The rod end of a 63 mm air cylinder, 10 bar, needs its closure and rod guide. Datum: the joint face against the barrel, and the axis; sides as seen from behind.

- Barrel: 75.1 mm square; seat 64.5 mm wide, 3.8 mm deep, then a cone; 62 x 1.5 O-ring.
- Return air arrives through a 4.5 mm channel 18.3 mm left, 32.7 mm up, sealed by the barrel's own ring, and must reach the chamber.
- A 3 mm pin stands out 3 mm at 20 right, 33.5 up.
- Four sleeve nuts on a 56.5 mm square: heads 15.9 x 5 mm, flush in front; shanks 11.3 mm, 32 long with the head, at most 19 into the barrel.
- 20 mm rod; bush 20 x 23 x 15; wiper seal 20 x 28 x 6. The rod's shoulder comes to 36.5 mm ahead.
- The piston stops 5 mm behind the joint on a 42 x 28 x 3 pad; its 24 mm hub leads by 5.5.

Switch slots run along sides and underside, 15 mm off centre. 50 a year.

Along the axis the cap needs 6 mm for the piston's hub, 15 for the bush, 2 for a shoulder, 6.5 for the seal and 1.5 for a lip: 31 mm. A 15 mm plate, a 4 mm spigot and a 42 mm boss 12 mm long add up to that. The boss ends 9.5 mm short of the rod's shoulder. A thicker plate all over would only add metal.

The material is 6061, sawn from square bar, turned on both faces, milled outside and anodised. The spigot has 0.06 mm play in its seat. The pad snaps into an undercut in the spigot's tip and stands out 1 mm.

For the air, a 3.3 mm drilling slants in at 45 degrees from the joint face. It meets a 4.5 mm hole from the spigot's tip, 27 mm off the axis and so outside the pad. Both start inside the sealed joint, so nothing needs a plug. The sleeve nuts' heads sink 5 mm, which leaves 10 mm of plate under them.

The model, in build123d:

```python
"""Front cap. z = 0 is the plate's front face and z runs rearward, so the joint face lies at z = 15; y is up, and x points right as seen from behind."""

import math
from build123d import *

DRILL_POINT = 140
BORE = 63
CAP_SQUARE = 75.5
FLANK_DROP = 2  # the sides curve in by this toward top and bottom
FLANK_HEIGHT = 12
CORNER_R, CAP_EDGE = 0.8, 0.3
SLOT_AT = 15
SLOT_DEPTH = 5
CAP_SLOT = 6
TIE_SQUARE = 56.5  # ISO 21287
CAP_T = 15
BOSS_D, BOSS_L, BOSS_EDGE = 42, 12, 1
SPIGOT_L, SPIGOT_PLAY, SPIGOT_EDGE = 4, 0.06, 0.3
SPIGOT_SEAT = {1: 64.5, -1: BORE}  # for a spigot that points rearward, and forward
RING_GROOVE_DEPTH, RING_GROOVE_W, RING_GROOVE_AT = 1.2, 2.1, 0.9  # its depth counts from the seat's wall
CORNERS = [(sx * TIE_SQUARE / 2, sy * TIE_SQUARE / 2) for sx, sy in ((-1, 1), (1, 1), (1, -1), (-1, -1))]
HEAD_H = 5
HEAD_SEAT = 16.4
SLEEVE_HOLE = 11.7
PIN_AT = (20, 33.5)
PIN_HOLE = 3.2
PIN_HOLE_DEPTH = 4.5
RETURN_D, RETURN_AT = 4.5, (-18.3, 32.7)  # the return air's own channel; its axis is 4.7 or more from the top face, the bore's mouth and the nearest tie's hole
SLANT_D, SLANT_SPOT, SLANT_TILT, SLANT_TURN = 3.3, 4.8, 45, 25  # in each end cap a slanted drilling leads it down and inward
SLANT_FRONT_L = 15
INLET_ALONG = 14.4
MARK_BACK, MARK_HEIGHT, MARK_SINK, MARK_DEPTH = 10.5, 29.5, 5.8, 1.6  # on the return air's side of each end cap; blind, as the wall there is too thin for a plug
PAD_OD = 42
PAD_SEAT = 2
PAD_GROOVE_D = 43.5
PAD_GROOVE_W = 1
PAD_GROOVE_AT = 0.2
HUB_RECESS_D, HUB_RECESS_L = 25, 6  # the hub clears the bush with the pad squeezed flat
ROD_D = 20
BUSH_L = 15
ROD_BUSH_OD = 23
BUSH_LEAD_ANGLE = 20
SEAT_LEAD = 1
ROD_CLEAR = 0.6
WIPER_MOUTH, WIPER_LIP = 25, 1.5
WIPER_OD, WIPER_GROOVE_W = 28, 6.5
UP = (Align.CENTER, Align.CENTER, Align.MIN)
DOWN = (Align.CENTER, Align.CENTER, Align.MAX)


def tan(degrees):
    return math.tan(math.radians(degrees))


def mirrored(half):
    """A closed outline from its half on +x."""
    return [*half, *[(-p[0], *p[1:]) for p in reversed(half)]]


def section(points, plane=Plane.XZ):
    """A sketch from corners (x, y) or (x, y, radius)."""
    with BuildSketch() as sketch:
        with BuildLine():
            Polyline(*[p[:2] for p in points], close=True)
        make_face()
        for x, y, radius in (p for p in points if len(p) == 3):
            fillet(sketch.vertices().sort_by_distance((x, y, 0))[0], radius)
    return plane * sketch.sketch


def drilled(d, depth, thread=None, mouth=None):
    """What a drill takes out, from z = 0 down, with its point. thread: (d, depth), or a reamed length; mouth: a 90 degree countersink."""
    top = thread[0] if thread else d
    points = [(0, 1), ((mouth or top) / 2, 1)]
    if mouth:
        points += [(mouth / 2, 0), (top / 2, -(mouth - top) / 2)]
    if thread:
        points += [(top / 2, -thread[1]), (d / 2, -thread[1])]
    points += [(d / 2, -depth), (0, -depth - d / 2 / tan(DRILL_POINT / 2))]
    with BuildPart(mode=Mode.PRIVATE) as tool:
        revolve(section(points), Axis.Z)
    return tool.part


def facing(origin, normal):
    return Location(Plane(origin, z_dir=normal))


def profile_outline(square, slot):
    """Corners of the extruded section: a flat top, curved flanks, and two switch slots in each side and in the bottom. slot: (along, into) corners of one slot."""
    h = square / 2
    flank_r = (FLANK_HEIGHT**2 + FLANK_DROP**2) / (2 * FLANK_DROP)
    lean = math.asin(FLANK_HEIGHT / flank_r)
    knee = h - FLANK_HEIGHT + flank_r * math.tan(lean / 2)
    straight = 1  # the flank leaves its arc this far short of the corner
    corner, knee = (h - FLANK_DROP, h, CORNER_R), (h, knee, flank_r - straight / math.tan(lean / 2))
    half = [(SLOT_AT + a, -h + b) for a, b in slot]
    half += [(corner[0], -corner[1], corner[2]), (knee[0], -knee[1], knee[2])]
    half += [(h - b, at + a) for at in (-SLOT_AT, SLOT_AT) for a, b in slot]
    return mirrored([*half, knee, corner])


CAP_OUTLINE = profile_outline(CAP_SQUARE, [])


def cap_slots(length):
    """The switch slots run on through the caps, where they are plain."""
    with BuildPart(mode=Mode.PRIVATE) as slots:
        with Locations(*[Rot(0, 0, turn) * Pos(at, -CAP_SQUARE / 2) for turn in (-90, 0, 90) for at in (-SLOT_AT, SLOT_AT)]):
            Box(CAP_SLOT, 2 * SLOT_DEPTH, length, align=UP)
    return slots.part


def spigot_profile(face, way):
    """The spigot's outside, from the face at z = face to its tip, with the O-ring's groove."""
    r, g = (SPIGOT_SEAT[way] - SPIGOT_PLAY) / 2, SPIGOT_SEAT[way] / 2 - RING_GROOVE_DEPTH
    a, b = RING_GROOVE_AT, RING_GROOVE_AT + RING_GROOVE_W
    return [(x, face + way * z) for x, z in ((r, 0), (r, a), (g, a), (g, b), (r, b), (r, SPIGOT_L - SPIGOT_EDGE), (r - SPIGOT_EDGE, SPIGOT_L))]


def spigot(face, way):
    return section([(0, face), *spigot_profile(face, way), (0, face + way * SPIGOT_L)])


def pad_seat_profile(tip, way):
    """The cushion pad's recess in a spigot's tip."""
    return [(PAD_OD / 2 + SPIGOT_EDGE, tip), (PAD_OD / 2, tip - way * SPIGOT_EDGE), (PAD_OD / 2, tip - way * PAD_SEAT)]


def pad_groove_ends(tip, way):
    low = tip - way * (PAD_SEAT - PAD_GROOVE_AT)
    return low, low + way * PAD_GROOVE_W


def pad_groove(tip, way):
    """The undercut just over the recess's floor, which takes the pad's bead."""
    low, lip = pad_groove_ends(tip, way)
    return section([(0, low), (PAD_GROOVE_D / 2, low), (PAD_GROOVE_D / 2, lip), (0, lip)])


def bush_seat_profile(tip, bush_d, rod_d):
    """From a rearward spigot's tip inward: pad recess, room for the piston's hub, bush seat and its shoulder."""
    floor = tip - HUB_RECESS_L
    return [*pad_seat_profile(tip, 1), (HUB_RECESS_D / 2, tip - PAD_SEAT), (HUB_RECESS_D / 2, floor), (bush_d / 2 + SEAT_LEAD * tan(BUSH_LEAD_ANGLE), floor),
            (bush_d / 2, floor - SEAT_LEAD), (bush_d / 2, floor - BUSH_L), ((rod_d + ROD_CLEAR) / 2, floor - BUSH_L)]


WIPER_Z = -BOSS_L + WIPER_LIP


def slant(way):
    """Direction of the slanted drilling, in a cap that lies toward way from its joint face."""
    tilt, turn = math.radians(SLANT_TILT), math.radians(SLANT_TURN)
    return Vector(math.sin(tilt) * math.sin(turn), -math.sin(tilt) * math.cos(turn), way * math.cos(tilt))


INLET = Vector(*RETURN_AT, CAP_T) + slant(-1) * INLET_ALONG


def mark_at(outer, way):
    return (-CAP_SQUARE / 2, MARK_HEIGHT, outer - way * MARK_BACK)


def cap_holes(outer, inner, slant_l, sink=0):
    """The holes of an end cap with its faces at z = outer and inner: for the cap screws, the pin and the return air, and the mark."""
    way = 1 if outer > inner else -1
    with BuildPart(mode=Mode.PRIVATE) as holes:
        with Locations(*[facing((x, y, outer), (0, 0, way)) for x, y in CORNERS]):
            Cylinder(HEAD_SEAT / 2, HEAD_H + sink, align=DOWN)
            Cylinder(SLEEVE_HOLE / 2, CAP_T, align=DOWN)
        with Locations(facing((*PIN_AT, inner), (0, 0, -way))):
            add(drilled(PIN_HOLE, PIN_HOLE_DEPTH, mouth=PIN_HOLE + 2 * SPIGOT_EDGE))
        with Locations(facing((*RETURN_AT, inner), (0, 0, way))):  # the spot's flank lies square to the slanted drill
            Cone(SLANT_SPOT / 2, 0, SLANT_SPOT / 2, align=UP)
        with Locations(facing((*RETURN_AT, inner), -slant(way))):
            add(drilled(SLANT_D, slant_l))
        with Locations(facing(mark_at(outer, way), (-1, 0, 0))):
            add(drilled(SLANT_D, MARK_DEPTH, mouth=MARK_SINK))
    return holes.part


tip, clear = CAP_T + SPIGOT_L, (ROD_D + ROD_CLEAR) / 2
with BuildPart() as cap:
    extrude(section(CAP_OUTLINE, Plane.XY), CAP_T, dir=(0, 0, 1))
    chamfer(cap.faces().sort_by(Axis.Z)[0].edges(), CAP_EDGE)
    add(cap_slots(CAP_T), mode=Mode.SUBTRACT)
    Cylinder(BOSS_D / 2, BOSS_L, align=DOWN)
    chamfer(cap.faces().sort_by(Axis.Z)[0].edges(), BOSS_EDGE)
    revolve(spigot(CAP_T, 1), Axis.Z)
    revolve(section([(0, tip), *bush_seat_profile(tip, ROD_BUSH_OD, ROD_D), (clear, WIPER_Z + WIPER_GROOVE_W), (WIPER_OD / 2, WIPER_Z + WIPER_GROOVE_W), (WIPER_OD / 2, WIPER_Z),
                     (WIPER_MOUTH / 2, WIPER_Z), (WIPER_MOUTH / 2, -BOSS_L + SPIGOT_EDGE), (WIPER_MOUTH / 2 + SPIGOT_EDGE, -BOSS_L), (0, -BOSS_L)]), Axis.Z, mode=Mode.SUBTRACT)
    revolve(pad_groove(tip, 1), Axis.Z, mode=Mode.SUBTRACT)
    add(cap_holes(0, CAP_T, SLANT_FRONT_L), mode=Mode.SUBTRACT)
    with Locations((INLET.X, INLET.Y, tip)):
        add(drilled(RETURN_D, tip - INLET.Z + RETURN_D / 4), mode=Mode.SUBTRACT)

result = cap.part
```
